- Closes the rear of a servo motor and carries its floating bearing and resolver. Datum: the housing's rear face and the shaft axis; mm, + to the rear.
- Housing: register bore 166; M8 threads at (±58, ±78); 4 mm dowel at (73, −50), standing out 5. Keep a radius of 11 round (±76, ±76) open for bolts.
- Bearing 62 x 16, from −9 to +7, free to slide; two wave springs behind it need 2.8.
- Resolver: body 52.4, seat at +13, winding 44 across ahead of it; turned to set, then held by three M4 clamps on a 60.4 circle at +24, at 0°, 120° and 240°.
- Guard: three M3 screws on an 80 circle at +24, at 60°, 180° and 300°.
- Cover: bore 102, face at +16, M4 screws at (±45, ±33.5) needing 15 of thread.
- Later fan: M6 at (±78, ±58).
- About 410 N radial at the bearing; IP65; 2,000 a year.

Bearing and resolver must share one axis, so both seats are bored in one piece. It is gravity die cast in A356, with 2° of draft on the cast walls, and turned from both sides.

The rim is only 7.5 thick, since the bearing load is small. Two ears at each corner carry the M8 screws and the fan's threads and leave the bolt corners open. A lobed hub rises to +16 for the cover, and a spigot goes on to +24 for the resolver clamps and guard.

The bearing bore has 0.03 of play so that the ring can slide. A web between +9.8 and +13 backs the springs on one side and seats the resolver on the other.

The inner side is recessed to the datum plane. The cover's tap drills run about 2 beyond that plane, so four ribs, 9 wide and 6 high, stand in the recess to take them. Both spigots have O-ring grooves.

CAD program (CadQuery, mm):

```python
"""Rear shield."""

import cadquery as cq
from math import atan2, cos, degrees, hypot, radians, sin, tan

LEAD_IN = 1                    # chamfer on registers and bores
EDGE = 0.5                     # broken edge
DRAFT = 2                      # degrees, on cast walls
REGISTER_D, REGISTER_L = 166, 10          # the shield's spigot in the housing
REGISTER_PLAY = 0.08
GROOVE_DEPTH = 2
GROOVE_W = 3.4
GROOVE_LAND = 2                # from a shoulder to its O-ring groove
TIE_ACROSS, TIE_OUT = 58, 78   # shield screws, beside the corner channels
TIE_CLEAR = 9
DOWEL_AT = (73, -50)
DOWEL_HOLE = 4.3
TAP_DRILL = {3: 2.5, 4: 3.3, 5: 4.2, 6: 5, 8: 6.8, 12: 10.2}
PITCH = {3: 0.5, 4: 0.7, 5: 0.8, 6: 1, 8: 1.25, 12: 1.75}
DRILL_POINT = 140
CAST_R = 2.5
ROOT_R = 1.5
RIBBED_W, CHANNEL_R = 130, 11
SHIELD_D, SHIELD_T, EAR_R = 186, 7.5, 7
HUB_TOP, SHIELD_TOP = 16, 24
SHIELD_HUB_D, SHIELD_RECESS_D, SHIELD_RIB, SHIELD_RIB_H = 73, 154, 9, 6
REAR_BEARING = (30, 62, 16)               # 6206, the floating bearing
REAR_BEARING_AT, FLOAT_PLAY = -9, 0.03
REAR_BEARING_END = REAR_BEARING_AT + REAR_BEARING[2]
WAVE_ROOM = 2.8
SHIELD_BORE = 46
BLOWER_D = 6                              # threads for the optional blower
RESOLVER_D, RESOLVER_SEAT = 52.4, 13
RESOLVER_PCD, RESOLVER_TAP = 60.4, 8.5
GUARD_PCD = 80
GUARD_TAP = 7.5
COVER_D = 110
COVER_BORE = 102
LOBE_X, LOBE_Y, LOBE_R = 45, 33.5, 4.2
COVER_TAP = 15.5


def polar(radius, count, start=0):
    return [(radius * cos(radians(start + i * 360 / count)), radius * sin(radians(start + i * 360 / count))) for i in range(count)]


def mirrored(x, y):
    return [(x, y), (-x, y), (-x, -y), (x, -y)]


REAR_TIES = mirrored(TIE_ACROSS, TIE_OUT)
SPARE_EARS = mirrored(TIE_OUT, TIE_ACROSS)
LOBES = mirrored(LOBE_X, LOBE_Y)
RESOLVER_CLAMPS = polar(RESOLVER_PCD / 2, 3)
GUARD_SCREWS = polar(GUARD_PCD / 2, 3, 60)


def round_piece(points):
    """A round piece from its (radius, height) section, revolved about Z."""
    return cq.Workplane("XZ").polyline(points).close().revolve(360, (0, 0, 0), (0, 1, 0))


def drill_depth(d, thread):
    """How deep the full tap drill goes for a blind thread."""
    return thread + 2.5 * PITCH[d]


def tapped_hole(d, thread):
    """A hole from the origin down -Z, with its pilot hole and the drill's point."""
    core, core_depth = TAP_DRILL[d], drill_depth(d, thread)
    return round_piece([(0, 0), (d / 2, 0), (d / 2, -thread), (core / 2, -thread), (core / 2, -core_depth),
                        (0, -core_depth - core / 2 / tan(radians(DRILL_POINT / 2)))])


def sealed_spigot(d, shoulder, end):
    """Section points of a spigot, from its shoulder past its O-ring groove to its chamfered end."""
    r, way = (d - REGISTER_PLAY) / 2, 1 if end > shoulder else -1
    near, far, root = shoulder + way * GROOVE_LAND, shoulder + way * (GROOVE_LAND + GROOVE_W), d / 2 - GROOVE_DEPTH
    return [(r, shoulder), (r, near), (root, near), (root, far), (r, far), (r, end - way * LEAD_IN), (r - LEAD_IN, end)]


def lean(height, angle=DRAFT):
    return height * tan(radians(angle))


def shield_outline():
    """A disc with two ears at each corner, which follow the housing's channels."""
    r = SHIELD_D / 2
    return (
        cq.Sketch()
        .rect(RIBBED_W, 2 * (TIE_OUT + EAR_R))
        .rect(2 * (TIE_OUT + EAR_R), RIBBED_W)
        .clean()
        .vertices().filter(lambda v: hypot(v.X, v.Y) > r).fillet(EAR_R).reset()
        .vertices().filter(lambda v: hypot(v.X, v.Y) < r).fillet(CHANNEL_R).reset()
        .circle(r)
        .clean()
        .vertices().filter(lambda v: abs(hypot(v.X, v.Y) - r) < 0.01 and abs(v.Y) > 0.01).fillet(CAST_R).reset()
    )


def lobed_outline():
    """A circle with four screw lobes, the same for the shield's hub and the cover."""
    r = COVER_D / 2
    return (
        cq.Sketch()
        .rect(2 * (LOBE_X + LOBE_R), 2 * (LOBE_Y + LOBE_R))
        .vertices().fillet(LOBE_R).reset()
        .circle(r)
        .clean()
        .vertices().filter(lambda v: abs(hypot(v.X, v.Y) - r) < 0.01 and abs(v.Y) > 0.01).fillet(CAST_R).reset()
    )


def shield_hollows():
    """The cast recess on the inner side, less four ribs, which take the ends of the cover's tap drills."""
    hub, rim, mouth = SHIELD_HUB_D / 2, SHIELD_RECESS_D / 2, -REGISTER_L - 3
    slope = lean(-mouth)
    recess = round_piece([(hub - slope, mouth), (hub, 0), (rim, 0), (rim + slope, mouth)])
    rib = (
        cq.Workplane("XY").workplane(invert=True)
        .center((hub + rim) / 2, 0)
        .rect(rim - hub + SHIELD_RIB, SHIELD_RIB)
        .extrude(SHIELD_RIB_H, taper=2 * DRAFT)
    )
    for x, y in LOBES:
        recess = recess.cut(rib.rotate((0, 0, 0), (0, 0, 1), degrees(atan2(y, x))))
    return recess.edges(">Z").fillet(ROOT_R)


def shield_plate(hub_top):
    """The outer side as cast: the eared plate and the hub that carries the cover."""
    plate = cq.Workplane("XY").placeSketch(shield_outline()).extrude(SHIELD_T, taper=DRAFT)
    hub = (
        cq.Workplane("XY", origin=(0, 0, SHIELD_T))
        .placeSketch(lobed_outline())
        .extrude(hub_top - SHIELD_T, taper=DRAFT)
    )
    # the edges at which the hub rises from the plate
    reach = COVER_D / 2 + 1
    root = cq.selectors.BoxSelector((-reach, -reach, SHIELD_T - 1), (reach, reach, SHIELD_T + 1), boundingbox=True)
    return plate.union(hub).edges(root).fillet(ROOT_R)


seat, resolver, floor = (REAR_BEARING[1] + FLOAT_PLAY) / 2, RESOLVER_D / 2 + 0.015, REAR_BEARING_END + WAVE_ROOM

# register for the housing, spigot for the cover
shield = (
    shield_plate(HUB_TOP)
    .union(round_piece([(0, 0), *sealed_spigot(REGISTER_D, 0, -REGISTER_L), (0, -REGISTER_L)]))
    .union(round_piece([(0, HUB_TOP), *sealed_spigot(COVER_BORE, HUB_TOP, SHIELD_TOP), (0, SHIELD_TOP)]))
    .cut(shield_hollows())
)

# bearing seat and resolver seat
shield = shield.cut(round_piece([
    (0, -REGISTER_L), (seat + LEAD_IN, -REGISTER_L), (seat, LEAD_IN - REGISTER_L), (seat, floor), (SHIELD_BORE / 2, floor), (SHIELD_BORE / 2, RESOLVER_SEAT),
    (resolver, RESOLVER_SEAT), (resolver, SHIELD_TOP - EDGE), (resolver + EDGE, SHIELD_TOP), (0, SHIELD_TOP)]))

top = cq.Workplane("XY", origin=(0, 0, SHIELD_TOP))
for places, d in ((REAR_TIES, TIE_CLEAR), (SPARE_EARS, BLOWER_D), ([DOWEL_AT], DOWEL_HOLE)):
    shield = shield.copyWorkplane(top).pushPoints(places).hole(d)

for places, height, d, thread in ((LOBES, HUB_TOP, 4, COVER_TAP), (RESOLVER_CLAMPS, SHIELD_TOP, 4, RESOLVER_TAP), (GUARD_SCREWS, SHIELD_TOP, 3, GUARD_TAP)):
    for x, y in places:
        shield = shield.cut(tapped_hole(d, thread).translate((x, y, height)))

result = shield
```
